Inside a jaw crusher's hollow barrel, a disc beside each of the two jaw bearings keeps the grease in the bearing. It also spaces the bearing from the shaft's shoulder, and pushes it off when it is renewed. Positions are from that shoulder.
- Shaft: 180 mm journal with a 3 mm root radius; shoulder 220 mm in diameter.
- Bearing: starts at 23 mm. Its inner ring's face is 212 mm across and turns with the shaft. Rollers and outer ring lie beyond, and must not be touched.
- Barrel: 320 mm bore, concentric with the journal; the disc turns inside it at 331 rpm without rubbing.
- Puller: a split plate of 224 mm bore bears on the disc's inboard face. Drawing the bearing off takes about 145 kN, an estimate to be tested. The disc must be fit for use again.
- 80 a year.

Three jobs meet in one ring: spacer, grease dam and puller's shoe. None needs a hard surface, so it is cut from S235 plate and turned all over.

The hub is 23 mm thick and 212 mm across, so it touches only the bearing's inner ring. Outside it the web is 19 mm thick and stands 4 mm clear of the rollers and outer ring. The rim, at 317 mm, leaves 1.5 mm to the barrel: it holds stiff grease back without rubbing.

The web's thickness comes from the puller. Its plate presses just outside the hub, which keeps the lever short. Shear there is 145,000 / (π × 212 × 19) = 11 MPa. Twisting of the ring adds more; I estimate 126 MPa, still to be tested, against a yield of about 225 MPa at this thickness, so the disc should stay flat.

The bore is 180.2 mm and slides over the journal. A 3 mm chamfer at its inboard end clears the shaft's root radius, so the disc seats on the shoulder.

The part in build123d (millimetres):

```python
"""Grease disc. Also the jaw bearing's withdrawal ring: a puller's split plate bears on its back, and its hub pushes the inner ring off."""

from build123d import *

BEARING_OD = 320
JOURNAL_D = 180
DISC_X = 327
JAW_BEARING_X = 350
JAW_BEARING_SHOULDER = 212
DISC_WEB = 19  # stout enough to draw the jaw bearing off its journal
RING_CHAMFER = 1.5
SEAL_GAP = 1.5


def turned(outline):
    """An outline of (radius, z), revolved about z."""
    with BuildPart() as body:
        with BuildSketch(Plane.XZ):
            Polygon(*outline, align=None)
        revolve(axis=Axis.Z)
    return body.part


def ring(outside, inside, grooves=()):
    """Revolved between two outlines that both rise in z, less its grooves."""
    with BuildPart() as body:
        add(turned(outside + inside[::-1]))
        for outline in grooves:
            add(turned(outline), mode=Mode.SUBTRACT)
    return body.part


def grease_disc_section():
    bore, rim, width = JOURNAL_D / 2 + 0.1, BEARING_OD / 2 - SEAL_GAP, JAW_BEARING_X - DISC_X
    outside = [(rim - RING_CHAMFER, 0), (rim, RING_CHAMFER), (rim, DISC_WEB), (JAW_BEARING_SHOULDER / 2, DISC_WEB), (JAW_BEARING_SHOULDER / 2, width)]
    return outside, [(bore + 3, 0), (bore, 3), (bore, width)]


result = ring(*grease_disc_section())
```
